We need the seal between a socket's flange and a cabinet panel, IP67 outdoors at −25 to +40 °C. Measure from the centre of the four M4 fixing screws, which stand at 70 × 70 mm.

The flange has a recess 81.6 mm square with 4.8 mm corners, centred 0.2 mm below the datum. With the flange screwed home, 2 mm remains between recess and panel on a land 4.2 mm wide along the recess's edge and on pads that reach about 7 mm round the screws. Further in, the flange is cored about 2.5 mm deeper and doesn't press the seal. Nor does it at the screw holes, which widen to 4.9 mm across and 6.3 mm high at the recess, centred 0.9 mm above the screws. Four posts, 4.5 mm across, stand in the recess at 55 × 55 mm, centred 1.9 mm above the datum, and must reach the panel. The panel opening is an oval 63.5 wide and 67.5 high, centred 2.5 mm above the datum, with a round-ended notch 12.5 mm wide that reaches 37.9 mm below it. Water must not creep in along the screws either. The seal has to stay on the socket while the fitter handles it. 50,000 a year.

Closed-cell EPDM sponge, 3 mm thick, fills the 2 mm gap with a squeeze of one third. It is soft enough for four M4 screws to close. The gasket is die cut from self-adhesive sheet, so it stays on the flange.

The outline is 81.4 mm square, 0.1 mm clear of the recess on each side, and the rim centres it. The middle follows the panel opening. That leaves the narrowest web at the notch, about 3 mm, which can still be cut and handled.

The screw holes are only 3.5 mm, so the sponge closes round the 4 mm screws. The posts get 6.5 mm wide diagonal slots that run into the middle opening. This gives up to 1 mm of room round each post, and the waste of opening and slots comes out in one piece. A closed band of sponge remains outside the posts, and land and pads squeeze it all the way round, about 3 mm wide at the notch, 3.8 mm where it passes inside the screws and at least 4 mm elsewhere. Outside the upper screws the widened holes leave only 1.4 mm squeezed. Water that gets past there is held by the pads and by the sponge's grip on the screws.

CAD program (FreeCAD, mm):

```python
"""Flange gasket."""

import FreeCAD as App
import Part
from FreeCAD import Vector

PLAY = 0.2
FLANGE_W = 84
FLANGE_CORNER = 6
FIX_PITCH = 70
FIX_FLARE = 0.95
STOP_PITCH, STOP_D = 55, 4.5  # posts that meet the panel beside each screw
SEAT_LIP = 1.2
SEAT_Y = -0.2
SEAT_W = FLANGE_W - 2 * SEAT_LIP
GASKET_T = 3
PAD_W, PAD_HOLE = SEAT_W - PLAY, 3.5  # the holes close round the screws
CUTOUT_W, CUTOUT_H, CUTOUT_Y, CUTOUT_KEY_W, CUTOUT_KEY_Y = 63.5, 67.5, 2.5, 12.5, -31.6  # in gasket and panel alike


def slot(start, end, width):
    """Slot through the gasket, with its end arcs centred on start and end."""
    along = (end - start).normalize() * (width / 2)
    side = Vector(-along.y, along.x, 0)
    wire = Part.Wire([
        Part.LineSegment(start - side, end - side).toShape(),
        Part.Arc(end - side, end + along, end + side).toShape(),
        Part.LineSegment(end + side, start + side).toShape(),
        Part.Arc(start + side, start - along, start - side).toShape(),
    ])
    return Part.Face(wire).extrude(Vector(0, 0, GASKET_T))


gasket = Part.makeBox(PAD_W, PAD_W, GASKET_T, Vector(-PAD_W / 2, SEAT_Y - PAD_W / 2, 0))
corners = [e for e in gasket.Edges if e.BoundBox.ZLength > GASKET_T / 2]
gasket = gasket.makeFillet(FLANGE_CORNER - SEAT_LIP, corners)

reach = (CUTOUT_H - CUTOUT_W) / 2
gasket = gasket.cut(slot(Vector(0, CUTOUT_Y - reach, 0), Vector(0, CUTOUT_Y + reach, 0), CUTOUT_W))
gasket = gasket.cut(slot(Vector(0, CUTOUT_KEY_Y, 0), Vector(0, 0, 0), CUTOUT_KEY_W))

stop_mid = Vector(0, 2 * FIX_FLARE, 0)
for side in (1, -1):
    stop = Vector(STOP_PITCH / 2, side * STOP_PITCH / 2, 0)
    gasket = gasket.cut(slot(stop_mid - stop, stop_mid + stop, STOP_D + 2))

for x in (-FIX_PITCH / 2, FIX_PITCH / 2):
    for y in (-FIX_PITCH / 2, FIX_PITCH / 2):
        gasket = gasket.cut(Part.makeCylinder(PAD_HOLE / 2, GASKET_T, Vector(x, y, 0)))

result = gasket.removeSplitter()
Part.show(result)
```
